For the right oar of a swimming robot of 25 g, design the blade that throws water aft in one quick sweep of 73°. It slides from outside onto a shaft 2 mm thick and 4 mm high, which ends 93 mm from the oar's root hinge, and is fixed there for good. The tank allows it to reach 115 mm from that hinge, 16 mm above the shaft's middle and 28 mm below. To reset the robot, a finger presses forward on the blade's inner end, 37 mm from the hinge, with 1.2 N. It works in water of up to 75 °C, and 20 are made a year.

A light blade wants a thin sheet, and a thin sheet wants curvature. I make it 0.8 mm thick, the thinnest wall our machine sinters, and cup it toward the tail, with a radius of 27 mm at the root and 32 mm at the tip. The cup stiffens the sheet and holds the water that it throws back. The blade is PA12, sintered cup down, with the layers along its spine.

It runs from 37.3 to 100.7 mm from the hinge and widens from 6.2 to 33.5 mm, with a cut-out at the lower inner corner. The shaft lies in a grooved spine inside the cup, with 0.15 mm a side for glue, and stops on the groove's end, which sets the blade's position. Two collars, 4.5 mm long, close round the back of the shaft, so the blade is held by more than its glue. The inner one is where the finger presses, and its walls are about 0.9 mm.

The part in build123d (millimetres):

```python
"""Right blade. Y is forward: the blade is cupped toward the tail, and the shaft lies in a grooved spine in the cup."""

import math
from build123d import *

GLUE = 0.05
PLAY = 0.15
SHAFT_THICK = 2
SHAFT_HIGH = 4
SHAFT_END = 93
BLADE_ROOT, BLADE_TIP, BLADE_TOP, BLADE_BOTTOM, TIP_ROUND, BLADE_CORNER = 37.3, 100.7, 14, -19.5, 1, 0.6
BLADE_THICK = 0.8  # the thinnest wall that sinters
CUP = [(BLADE_ROOT - 1, 27, 0), (BLADE_TIP + 1, 32, -3)]  # the cup at root and tip: (x, radius, z of its centre)
CUP_HALF = 21
CUP_FALL = 0.4  # the cup curves back toward the shaft's upper edge; it stands this far out, to keep a full wall over the groove
BLADE_BACK = [(BLADE_ROOT, 1.8), (69, 10), (BLADE_TIP - TIP_ROUND, BLADE_TOP)]
CUT_OUT = [(BLADE_ROOT, -4.4), (44.7, -10.5), (47.8, BLADE_BOTTOM)]
SPINE_HIGH, SPINE_LIP, COLLAR_LENGTH, COLLAR_WALL, COLLAR_EDGE, OUTER_COLLAR = 6.2, 1, 4.5, 0.9, 0.5, 77

groove = SHAFT_THICK / 2 + PLAY
face = groove + BLADE_THICK + CUP_FALL
embed = face - BLADE_THICK + 0.2  # spine and outer collar start inside the blade
with BuildPart() as part:
    for x, radius, z in CUP:
        with BuildSketch(Plane.YZ.offset(x)):
            with BuildLine():
                span = math.degrees(math.asin(CUP_HALF / radius))
                arcs = [CenterArc((face - radius, z), r, -span, 2 * span) for r in (radius, radius - BLADE_THICK)]
                for end in (0, 1):
                    Line(arcs[0] @ end, arcs[1] @ end)
            make_face()
    loft(ruled=True)
    with BuildSketch(Plane.XZ) as outline:
        with BuildLine():
            heel = (BLADE_TIP - TIP_ROUND, BLADE_BOTTOM)
            ThreePointArc(*BLADE_BACK)
            ThreePointArc(BLADE_BACK[-1], (BLADE_TIP, (BLADE_TOP + BLADE_BOTTOM) / 2), heel)
            Line(heel, CUT_OUT[-1])
            ThreePointArc(*CUT_OUT)
            Line(CUT_OUT[0], BLADE_BACK[0])
        make_face()
        fillet(outline.vertices().group_by(Axis.X)[-1], BLADE_CORNER)
    extrude(amount=CUP_HALF, both=True, mode=Mode.INTERSECT)
    with Locations((BLADE_ROOT, embed, 0)):
        Box(SHAFT_END + COLLAR_WALL - BLADE_ROOT, embed - groove + SPINE_LIP, SPINE_HIGH, align=(Align.MIN, Align.MAX, Align.CENTER))
    for x, front in ((BLADE_ROOT, groove + COLLAR_WALL), (OUTER_COLLAR, embed)):  # the root collar rises above the blade, with a wall of its own
        with BuildSketch(Plane.YZ.offset(x)) as collar:
            with Locations((front, 0)):
                Rectangle(front + groove + COLLAR_WALL, SPINE_HIGH, align=(Align.MAX, Align.CENTER))
            fillet(collar.vertices().group_by(Axis.X)[0], COLLAR_EDGE)
        extrude(amount=COLLAR_LENGTH)
    with Locations((SHAFT_END + GLUE, 0, 0)):  # the shaft's tip stops on the end of the groove
        Box(SHAFT_END, 2 * groove, SHAFT_HIGH + 2 * PLAY, align=(Align.MAX, Align.CENTER, Align.CENTER), mode=Mode.SUBTRACT)

result = part.part
```
